This case covers the lower half of a twelve-channel pipette and also pushes off the tips: the thumb drives it down. Heights count from a plane 1 mm above the seated tips' mouths.

- Inside stands a frame from 2.6 to 82.8 high, 15.2 deep, 111.2 wide at its foot and 119 at its top. Springs lift the case, and the frame's foot is its upper stop.
- Twelve shanks of 5.6 pass through the floor at 9 pitch. The tips' collars are 6.5 across, 7.3 over their eight ribs, and tight for the first 0.6 of their way off.
- Stroke while ejecting: 4.7. Thumb force: at most 40 N, too little for twelve tips at once.
- A lid closes the top at 88. Its outline is 133 x 25, with ends 11 deep reaching 137.5 and a round middle of 33.4. Two hooks, front and back, are 3.6 wide, with catch faces at 78.8 and barbs 30.5 over.
- Autoclaved at 121 °C, no glue.
- 3,000 a year.

The force limit shapes the floor. Its underside steps up by 0.2 mm from each pair of tips to the next, ends first. The end tips are met after 1 mm and the middle pair after 2 mm. As each tip is tight for 0.6 mm, about three pairs resist together. The last pair is free at 2.6 mm, well within the stroke.

The holes are 6.2 mm: they clear the shanks by 0.3 mm all round, yet catch the collars by their ribs, which are 7.3 mm across.

Polypropylene stands the steam and flexes for the snaps. The walls are 1.6 mm. The body narrows from 133 mm at the top to 119.5 mm at the floor, so one deep core draws out easily. Small ears and a round bulge at the top meet the lid's outline.

Four ribs on the floor, 1.2 mm thick and set between the shanks, rise to 2.6 mm and stop against the frame. Two windows of 4 x 2 mm take the lid's hooks with 0.2 mm of play; slides in the mould form them.

The model, in CadQuery:

```python
"""Case."""

import cadquery as cq

DRAFT = 0.6
CHANNELS, PITCH = 12, 9
CHANNEL_X = [PITCH * (i - (CHANNELS - 1) / 2) for i in range(CHANNELS)]
CASE_H, CASE_WALL = 88, 1.6
CASE_TOP, CASE_WAIST, CASE_SKIRT, CASE_FOOT = (133, 25, 8), (123.5, 22.3, 7), (123, 21, 6.3), (119.5, 20, 6)  # width, depth, corner
STEP_Z, STEP_RISE, STEP_SLOPE = 11.5, 8.5, 1.5
STRIP_STEP, STRIP_W = 0.2, 8.6
LANDS = [STRIP_STEP * (CHANNEL_X[-1] - abs(x)) / PITCH for x in CHANNEL_X]
EAR_SPAN, EAR_W, EAR_H = 137.5, 11, 10.5
BULGE_R, BULGE_H = 16.7, 30
CATCH_Z = 78
CATCH_W = 4
CATCH_H = 2
SHANK_D = 5.6
FRAME_FOOT = 2.6


def pad(origin, w, h, length, r=0, taper=DRAFT):
    """An oblong boss or pocket that narrows away from the plane."""
    outline = cq.Sketch().rect(w, h)
    if r:
        outline = outline.vertices().fillet(r).reset()
    return cq.Workplane("XY", origin=origin).placeSketch(outline).extrude(length, taper=taper)


def shell_block(inset, *levels):
    """A ruled loft through rounded rectangles, each given as height and size."""
    sections = [
        cq.Sketch()
        .rect(w - 2 * inset, d - 2 * inset)
        .vertices()
        .fillet(r - inset)
        .reset()
        .moved(cq.Location(cq.Vector(0, 0, z)))
        for z, (w, d, r) in levels
    ]
    return cq.Workplane("XY").placeSketch(*sections).loft(ruled=True)


def case_form(inset=0):
    """The outside of the case, or the room inside it."""
    body = shell_block(inset, (STEP_Z - 1, CASE_WAIST), (CASE_H, CASE_TOP))

    radius = (CASE_WAIST[0] ** 2 / 4 + STEP_RISE**2) / (2 * STEP_RISE)
    centre, crown, half = STEP_Z + STEP_RISE - radius, STEP_Z + STEP_RISE + inset / 2, CASE_FOOT[1] / 2 - inset
    step = (  # arched, sloping step
        cq.Workplane("YZ")
        .polyline(
            [
                (-half - 4, centre),
                (half + 4, centre),
                (half + 4, crown + 4 * STEP_SLOPE),
                (half, crown),
                (-half, crown),
                (-half - 4, crown + 4 * STEP_SLOPE),
            ]
        )
        .close()
        .revolve(360, (0, centre), (1, centre))
    )
    foot = shell_block(inset, (inset, CASE_FOOT), (2 * STEP_Z, CASE_SKIRT))
    body = body.cut(step).union(foot).faces("<Z").edges().fillet(2.5 - inset)

    ears = pad((0, 0, CASE_H), EAR_SPAN - 2 * inset, EAR_W - 2 * inset, -(EAR_H - inset), 3 - inset, taper=1)

    r, low = BULGE_R - inset, CASE_H - BULGE_H
    bulge = (  # bulge under the lid's round middle
        cq.Workplane("XZ")
        .moveTo(r, CASE_H)
        .threePointArc((r - 1.4, CASE_H - BULGE_H / 2), (r - 4.9, low))
        .lineTo(0, low)
        .lineTo(0, CASE_H)
        .close()
        .revolve(360, (0, 0), (0, 1))
    )
    return body.union(ears).union(bulge)


case = case_form().cut(case_form(CASE_WALL))

for x in (-5 * PITCH, -2 * PITCH, 2 * PITCH, 5 * PITCH):  # ribs that stop against the frame
    case = case.union(pad((x, 0, 1), 1.2, CASE_FOOT[1] - CASE_WALL, FRAME_FOOT - 1))

for x, land in zip(CHANNEL_X[1 : CHANNELS // 2], LANDS[1:]):  # stepped lands strip the tips pair by pair
    case = case.union(pad((0, 0, land), 2 * abs(x) + PITCH + 2.8, STRIP_W + 2.8, 1.3, taper=0))
    case = case.cut(pad((0, 0, 0), 2 * abs(x) + PITCH, STRIP_W, land, taper=0))

shanks = (
    cq.Workplane("XY")
    .pushPoints([(x, 0) for x in CHANNEL_X])
    .circle(SHANK_D / 2 + 0.3)
    .extrude(FRAME_FOOT, both=True)
)
catch = cq.Workplane("XY", origin=(0, 0, CATCH_Z)).box(CATCH_W, 3 * BULGE_R, CATCH_H)

result = case.cut(shanks).cut(catch)
```
